- This part holds the wound stator of a wheel-hub motor on its fixed axle. Eight a year.
- Datum: the axle's collar face, z outward along the axle.
- Axle: knurled seat, 17.05 mm, from z = 0 to 6.
- Stator: bore 50 mm, from z = 6 to 14, with a 3.05 mm notch at the bottom of its bore for a 3 mm pin. The notch sets its angle to the sensors.
- Sensor board: flat against z = 0, with two M2.5 screws at radius 22.5, 28° each side of the top.
- Rotor: its hub, 26 mm across, turns inside the stator and comes in as far as z = 6.5.
- The air gap round the stator is only 0.5 mm.
- Peak torque is 1.3 N m; the winding loses 8 W at rated load, and the hub is sealed.

With an air gap of 0.5 mm, the stator has to run true to the axle. I turn the piece from 6061 so that the 17 mm bore and the 49.95 mm stator seat are both reached from one side, in one clamping. Aluminium also leads the 8 W to the axle.

A web 6 mm thick presses onto the knurl, which sees 1.3 / 0.0085 = 153 N at peak. Its 54 mm rim is the stator's stop. The seat beyond is a ring hollowed to 40 mm, which gives the rotor's hub its room and keeps it 0.5 mm off the web.

The stator is bonded with 0.05 mm of play. A radial hole at the bottom, 2.98 mm, grips the timing pin. The two M2.5 threads run on into the 5 mm ring, so they can be 6.5 mm deep. Eight 8 mm holes pierce the web.

CAD program (build123d, mm):

```python
"""Stator carrier. The axle's collar face lies at z = -11 here; z points outward and y up."""

import math
from build123d import *

PITCH = {2: 0.4, 2.5: 0.45, 3: 0.5, 4: 0.7, 5: 0.8, 8: 1.25}
CORE = {2: 1.6, 2.5: 2.05, 3: 2.5, 4: 3.3, 5: 4.2, 8: 6.8}
LEAD = 0.5  # lead-in of bores and shaft ends
FIT = 0.02  # bearing seats and the holes that hold a dowel are so much under size; the holes that a dowel locates, so much over
BEARINGS = {"6002": (15, 32, 9), "6903": (17, 30, 7), "6900": (10, 22, 6), "6801": (12, 21, 5), "6704": (20, 27, 4), "686": (6, 13, 5), "7904": (20, 37, 9)}  # all sealed on both sides
STATOR_BORE = 50
STACK = 8
STACK_AT = -5
STATOR_PIN_D = 3
GLUE_GAP = 0.05  # on the diameter of each bonded seat
HOLDER_IN = -11
HOLDER_OUT = STACK_AT + STACK
HOLDER_LIP_D = 54
HOLDER_RECESS_D = 40
HOLDER_WINDOWS, HOLDER_WINDOW_D, HOLDER_WINDOW_PCD = 8, 8, 30
HALL_SCREW_R = 22.5
HALL_SCREW_ANGLE = 28
HALL_HOLES = [(HALL_SCREW_R * math.cos(math.radians(a)), HALL_SCREW_R * math.sin(math.radians(a))) for a in (90 - HALL_SCREW_ANGLE, 90 + HALL_SCREW_ANGLE)]
Y = Vector(0, 1, 0)
Z = Vector(0, 0, 1)


def ring_of(d, count, start=0):
    return [(d / 2 * math.cos(a), d / 2 * math.sin(a)) for a in (math.radians(start + 360 * k / count) for k in range(count))]


def broken(corners):
    """The points of an outline whose corners are (a, b) or (a, b, chamfer)."""
    points = []
    for before, corner, after in zip(corners[-1:] + corners[:-1], corners, corners[1:] + corners[:1]):
        here = Vector(*corner[:2])
        ends = [here + (Vector(*other[:2]) - here).normalized() * corner[2] for other in (before, after)] if len(corner) > 2 else [here]
        points += [(p.X, p.Y) for p in ends]
    return points


def half_section(corners):
    """The sketch of a turned piece, radius and height."""
    with BuildSketch(Plane.XZ) as section:
        Polygon(*broken(corners), align=None)
    return section.sketch


class Drilled(BasePartObject):
    """A blind hole down from its place: d for a length, then the pilot drill's size to its depth and point."""

    def __init__(self, d, length, pilot, depth):
        point = pilot / 2 / math.tan(math.radians(59))
        step = [(d / 2, -length), (pilot / 2, -length)] if pilot < d else []
        outline = Wire.make_polygon([(r, 0, z) for r, z in [(0, 0), (d / 2, 0), *step, (pilot / 2, -depth), (0, -depth - point)]])
        super().__init__(Solid.revolve(Face(outline), 360, Axis.Z), mode=Mode.SUBTRACT)


class Tapped(Drilled):
    def __init__(self, size, length):
        super().__init__(size, length, CORE[size], length + 3 * PITCH[size])


class Cut(BasePartObject):
    """A flat-bottomed hole down from its place, with a lead-in if asked for."""

    def __init__(self, d, depth, lead=0):
        mouth = [(d / 2 + lead, 0), (d / 2, -lead)] if lead else [(d / 2, 0)]
        outline = Wire.make_polygon([(r, 0, z) for r, z in [(0, 0), *mouth, (d / 2, -depth), (0, -depth)]])
        super().__init__(Solid.revolve(Face(outline), 360, Axis.Z), mode=Mode.SUBTRACT)


def facing(at, out, x=None):
    """A place whose z axis points out of a face."""
    return Plane(origin=tuple(at), x_dir=x, z_dir=out).location


def seat(bearing):
    bore, outside, width = BEARINGS[bearing]
    return bore, outside - (FIT if outside > 25 else FIT / 2), width


INNER_D, INNER_SEAT_D, INNER_SEAT_W = seat("6903")
HOLDER_OUTSIDE = [(HOLDER_LIP_D / 2, HOLDER_IN, LEAD), (HOLDER_LIP_D / 2, STACK_AT), ((STATOR_BORE - GLUE_GAP) / 2, STACK_AT), ((STATOR_BORE - GLUE_GAP) / 2, HOLDER_OUT, LEAD)]
HOLDER_INSIDE = [(HOLDER_RECESS_D / 2, HOLDER_OUT, LEAD), (HOLDER_RECESS_D / 2, STACK_AT), (INNER_D / 2, STACK_AT), (INNER_D / 2, HOLDER_IN, LEAD)]
HALL_THREAD, STATOR_PIN_AT = 6.5, (0, -STATOR_BORE / 2, STACK_AT + STACK / 2)

with BuildPart() as holder:
    revolve(half_section(HOLDER_OUTSIDE + HOLDER_INSIDE), Axis.Z)
    with Locations(*[(x, y, STACK_AT) for x, y in ring_of(HOLDER_WINDOW_PCD, HOLDER_WINDOWS)]):
        Cut(HOLDER_WINDOW_D, STACK_AT - HOLDER_IN)
    with Locations(*[facing((x, y, HOLDER_IN), -Z) for x, y in HALL_HOLES]):
        Tapped(2.5, HALL_THREAD)
    with Locations(facing(STATOR_PIN_AT, -Y)):
        Cut(STATOR_PIN_D - FIT, (STATOR_BORE - HOLDER_RECESS_D) / 2 + 1)

result = holder.part
```
